Each end of a camera's neck strap needs a link to the lug on the camera's side. There are two per camera, so 120,000 a year.

- The lug is a 2 mm metal plate with a 3.1 mm eye, and 1.55 mm of metal round the eye. The link must swing freely in it.
- The strap's tail is 8 mm wide and 1.5 mm thick, and should lie flat.
- Worst load: the whole camera jerks on one link, 30 N.
- The lug is already fixed to the camera when the link goes on. The link must go on without joining work, and must not come off by itself.
- It sees sweat and rain, and rubs on the lug for years.

A closed ring would need welding on the finished camera, so I wind a split one that is opened and threaded in like a key ring. Spring wire of 301 stainless, 1.1 mm thick, closes again by itself and doesn't rust.

It is a triangle wound nearly twice. Straight sides of 7.5 mm between rounded corners let the 8 mm strap lie flat across two wires. The corner opposite, a single wire, hangs in the eye. Its inside radius of 1.65 mm goes round the lug's 1.55 x 2 mm of metal with room to swing. Each side is twisted by 7° against the last, so the second turn lies beside the first.

If the free ends carry nothing, each wire takes 15 N at 6 mm from the bend: 90 Nmm on 0.13 mm³, or about 690 MPa, and 850 MPa inside the curve. Hard-drawn spring wire takes that elastically.

The part in FreeCAD (millimetres):

```python
"""Strap ring."""

import FreeCAD as App
import Part
from FreeCAD import Vector

WIRE_D, WIRE_BEND, WIRE_TWIST, WIRE_LEGS = 1.1, 2.2, 7, (7.5, 7.5, 7.5, 7.5, 7.5, 3)


def move(x, y, axis=Vector(0, 0, 1), angle=0):
    return App.Placement(Vector(x, y, 0), App.Rotation(axis, angle))


def ring_path():
    """A triangle wound nearly twice."""
    at, edges = App.Placement(), []
    for k, leg in enumerate(WIRE_LEGS):
        start, at = at, at * move(leg, 0)
        edges.append(Part.LineSegment(start.Base, at.Base).toShape())
        if k < len(WIRE_LEGS) - 1:
            turns = [
                at * move(0, WIRE_BEND, Vector(0, 0, 1), a) * move(0, -WIRE_BEND)
                for a in (0, 60, 120)
            ]
            edges.append(Part.Arc(*(t.Base for t in turns)).toShape())
            at = turns[2] * move(0, 0, Vector(1, 0, 0), WIRE_TWIST)
    return Part.Wire(edges)


profile = Part.Wire(Part.makeCircle(WIRE_D / 2, Vector(0, 0, 0), Vector(1, 0, 0)))
result = ring_path().makePipeShell([profile], True, False)
Part.show(result)
```
